- One of two outer corner posts of a lifting column, which join its base plate to its top plate and carry the sheet cover.
- Datum: the base plate's upper face, at the inside corner of the cover. The top plate's underside is 2,260 mm higher.
- The cover's front and side lie against the post. M4 screws enter from the side, 25 mm behind the front sheet, 20 and 2,200 mm above the datum.
- When the lift runs against its upper stops, each post is pulled with up to 6 kN.
- Free room in this corner: 87 mm from the side sheet and 110 mm from the front sheet.
- Left and right posts are needed in equal number, 240 a year in all.

The pull is small, so the cover decides the section. A square tube of 50 mm gives both sheets a flat face and puts the screws on its centreline. With a 4 mm wall the M4 threads are cut straight into the tube, as deep as the screw is thick, and no nuts have to be held inside a closed section. At the screw holes 6 kN gives 9 MPa.

It is S235 tube, sawn square to 2,260 mm so that both ends meet the plates without gaps for welding. The holes go through both side walls. One post then serves either corner, and nobody can weld in the wrong hand.

The model, in CadQuery:

```python
"""Column corner post.

The origin is on the tube's axis at half its height: 1130 above the base plate's upper face and 25 from either sheet.
The heights among the constants count from the floor, which is 60 below that face.
"""

import cadquery as cq

TAPPED_WALL = 4
HEAVY_WALL = 8
COLUMN_UNDER = 40
COLUMN_TOP = 2340
COLUMN_PLATE_T = 20
CORNER_POST = 50
UPRIGHT_Z = (COLUMN_UNDER + COLUMN_PLATE_T, COLUMN_TOP - COLUMN_PLATE_T)
UPRIGHT_MID = sum(UPRIGHT_Z) / 2
COLUMN_SCREW_Z = (80, 2260)


def tube_corner(wall):
    """Outside radius: the heavy tubes are hot finished (EN 10210), the others cold formed (EN 10219)."""
    return (1.5 if wall >= HEAVY_WALL else 2) * wall


def box_tube(w, h, wall, length, plane="XY"):
    """Hollow section, centred on the plane and square to it."""
    section = (
        cq.Sketch()
        .rect(w, h)
        .vertices()
        .fillet(tube_corner(wall))
    )
    bore = (
        cq.Sketch()
        .rect(w - 2 * wall, h - 2 * wall)
        .vertices()
        .fillet(tube_corner(wall) - wall)
    )
    outside = cq.Workplane(plane).placeSketch(section).extrude(length / 2, both=True)
    inside = cq.Workplane(plane).placeSketch(bore).extrude(length / 2, both=True)
    return outside.cut(inside)


screw_holes = (
    cq.Workplane("YZ")
    .pushPoints([(0, z - UPRIGHT_MID) for z in COLUMN_SCREW_Z])
    .circle(4 / 2)
    .extrude(CORNER_POST / 2, both=True)
)

result = box_tube(CORNER_POST, CORNER_POST, TAPPED_WALL, UPRIGHT_Z[1] - UPRIGHT_Z[0]).cut(screw_holes)
```
